- One design for three places on a robot's powered lid: the lifting ram's foot, its upper end and the latch's striker.
- Datum: the mounting face. The pin's axis is 47 mm from it.
- Ram ends are 20 mm wide and reach up to 13 mm from the pin's axis, with 6.1 mm holes. The upper one turns by 80°. From 15 mm off the pin's axis the ram is up to 40 mm thick.
- The latch's claw, 6 mm thick, hooks the pin and reaches 13 mm past it towards the mounting face.
- The latch guides the striker in a gate 41 mm wide; the opening above it is 36 mm the other way. In the middle of each side the gate has a gap 15 mm wide and 10.5 mm deep; in one of them a sensor looks for the end of the pin.
- Mounted on thin sheet with two 5.5 mm holes, 22 mm apart.
- Ram and lid spring together: 630 N.
- 300 a year.

All three places need a pin across a slot at the same height, so one part serves them.

The slot is 20.4 mm wide for the ram's ends. It goes 22 mm below the pin, which leaves 9 mm beyond the claw's tip. The body is 40 mm wide to run in the latch's gate with 0.5 mm a side, and 24 mm deep to pass the opening. That leaves cheeks of 9.8 mm.

The pin is a bought 6 mm shoulder screw. One cheek has a plain 6 mm bore; the other has an M5 thread, and the shoulder seats on its inner face. No loose nut can drop into the robot. The screw's head, 10 mm across, stands 4.5 mm out of the body; on the striker it faces the sensor and runs through the gate's gap. The ram bends it most: 630 N x 20.4 mm / 8 / 21 mm³ = 77 MPa.

I mill it from 6061-T6, cutting the slot while the block is still square and easy to clamp. The free end is rounded so that it can turn about the ram. Two M5 threads, 14 mm deep, take the mounting screws from the far side of the sheet.

The model, in FreeCAD:

```python
"""Fork. The ram's foot, the lid's lever and the striker. The pin, a shoulder screw, lies along x."""

import math

import FreeCAD as App
import Part
from FreeCAD import Vector

PITCH = {3: 0.5, 4: 0.7, 5: 0.8, 6: 1.0, 8: 1.25, 12: 1.5}
LEAD = 0.5  # lead-in chamfer
FORK, FORK_PIN, FORK_SLOT, FORK_GAP, FORK_SCREWS = (40, 24, 59), 47, 20.4, 22, [(-11, 0), (11, 0)]


def below(points, z):
    """Places on a face that looks down."""
    return [(Vector(x, y, z), Vector(0, 0, 1)) for x, y in points]


def holes(places, d, depth):
    return [Part.makeCylinder(d / 2, depth, origin, inward) for origin, inward in places]


def tapped(places, m, depth):
    """Blind threads, with the tap drill's run-on below them."""
    return holes(places, m, depth) + holes(places, m - PITCH[m], depth + 2 * PITCH[m])


def countersinks(places, bore, top):
    return [Part.makeCone(top / 2, bore / 2, (top - bore) / 2, origin, inward) for origin, inward in places]


def lead_ins(places, d):
    return countersinks(places, d, d + 2 * LEAD)


FLARE = 1
FORK_BORE, FORK_THREAD = (Vector(FORK[0] / 2, 0, FORK_PIN), Vector(-1, 0, 0)), 14


def fork_slot():
    r = 5.5
    x, bottom, y = FORK_SLOT / 2, FORK_PIN - FORK_GAP, -FORK[1]
    cx, cz, m = x - r, bottom + r, r * math.sqrt(0.5)
    flare = [(x, FORK[2] - 3), (x + FLARE, FORK[2]), (x + FLARE, FORK[2] + 10)]
    outline = [(x, cz)] + flare + [(-px, pz) for px, pz in flare[::-1]] + [(-x, cz)]
    sides = Part.makePolygon([Vector(px, y, pz) for px, pz in outline])
    left = Part.Arc(Vector(-x, y, cz), Vector(-cx - m, y, cz - m), Vector(-cx, y, bottom))
    floor = Part.LineSegment(Vector(-cx, y, bottom), Vector(cx, y, bottom))
    right = Part.Arc(Vector(cx, y, bottom), Vector(cx + m, y, cz - m), Vector(x, y, cz))
    wire = Part.Wire(sides.Edges + [left.toShape(), floor.toShape(), right.toShape()])
    return Part.Face(wire).extrude(Vector(0, 2 * FORK[1], 0))


part = Part.makeBox(*FORK, Vector(-FORK[0] / 2, -FORK[1] / 2, 0))
top_edges = [
    e for e in part.Edges
    if abs(e.CenterOfMass.z - FORK[2]) < 1e-6 and abs(e.CenterOfMass.x) < 1e-6
]
part = part.makeFillet(FORK[1] / 2 - 1, top_edges)
part = part.cut(fork_slot())

tools = holes([FORK_BORE], 6, FORK[0] / 2)
tools += holes([FORK_BORE], 5, FORK[0])
tools += lead_ins([FORK_BORE], 6)
tools += tapped(below(FORK_SCREWS, 0), 5, FORK_THREAD)
for tool in tools:
    part = part.cut(tool)

result = part.removeSplitter()
Part.show(result)
```
